If a robot's control fails, its turret must be stopped before it winds up the cables. A lug on the turret then strikes this pin in the base, from either side. Zero is the floor of a well in the base.

Below zero is a bore of 50 mm, 50 deep, ending in an 8 mm floor with an 11 mm hole. The well round it is 30 deep, 60 wide and 104 long in the direction of the blow. The lug passes at heights 60 to 94. A polyurethane sleeve, 5 mm thick and 40 long, will be pressed on the pin at the lug's height. Nothing may stand above 95.

The turret brings up to 3.9 kJ. The lug stands 130 kN at most. The pin may be spent by one crash, but must not break off, and must be quick to replace. Damp, dusty place; 200 a year.

A stiff pin would stop the turret within a few millimetres and overload the lug. This one absorbs the energy by bending, so it needs a soft, tough steel: S355, turned and thinly zinc-plated.

The neck is 41 mm across. In bar over 40 mm thick S355 has a yield strength of 335 MPa, so the neck yields fully at 335 MPa x 41³/6 = 3.8 kN m. The lug strikes about 66 mm above the neck's foot, so it feels 58 kN at first. As the pin leans away, only the lug's lower edge still bears on it, 52 mm above the neck's foot. Once the steel has hardened to, say, 550 MPa, the neck resists with 550 MPa x 41³/6 = 6.3 kN m and the lug feels about 122 kN, 8 kN under its limit. A neck of 44 mm would resist with 7.8 kN m and load the lug with about 150 kN, 20 kN over its limit. The sleeve's designer is asked for a bore of 40.5 mm, which grips this neck, and 51 mm outside. Bent by 45°, the neck takes 3.0 kJ at yield alone, and hardening supplies the rest; a crash test must confirm it.

A cone 8 mm high leads from the 50 mm shank to the neck, so there is no sharp corner where a crack could start. The neck ends at 90, which keeps it under the height limit. An M10 thread in the shank's end takes one screw from below, so a bent pin is soon exchanged.

CAD program (CadQuery, mm):

```python
"""Stop pin."""

import cadquery as cq

PLAY = 0.04
THREAD_PITCH = {10: 1.5}
STOP_SHANK = (50, 50)
STOP_NECK = (41, 90)  # any thicker, and the hardened neck could overload the lug


def slip(d):
    """The radius of a shaft that slides into a bore of this size."""
    return (d - PLAY) / 2


def pilot_hole(m, depth):
    """Diameter and depth of what is drilled before the tap."""
    return m - THREAD_PITCH[m], depth + 3 * THREAD_PITCH[m]


STOP_PIN = [
    (0, -STOP_SHANK[1]), (slip(STOP_SHANK[0]), -STOP_SHANK[1]), (slip(STOP_SHANK[0]), 0),
    (STOP_NECK[0] / 2, 8), (STOP_NECK[0] / 2, STOP_NECK[1]), (0, STOP_NECK[1])]
THREAD = (10, 20)
pilot_d, pilot_depth = pilot_hole(*THREAD)

result = (
    cq.Workplane("XZ")
    .polyline(STOP_PIN).close()
    .revolve(360, (0, 0, 0), (0, 1, 0))
    .edges("<Z").chamfer(1)
    .edges(">Z").chamfer(1.5)
    .faces("<Z").workplane(origin=(0, 0, -STOP_SHANK[1]))
    .cboreHole(pilot_d, *THREAD, depth=pilot_depth)
)
```
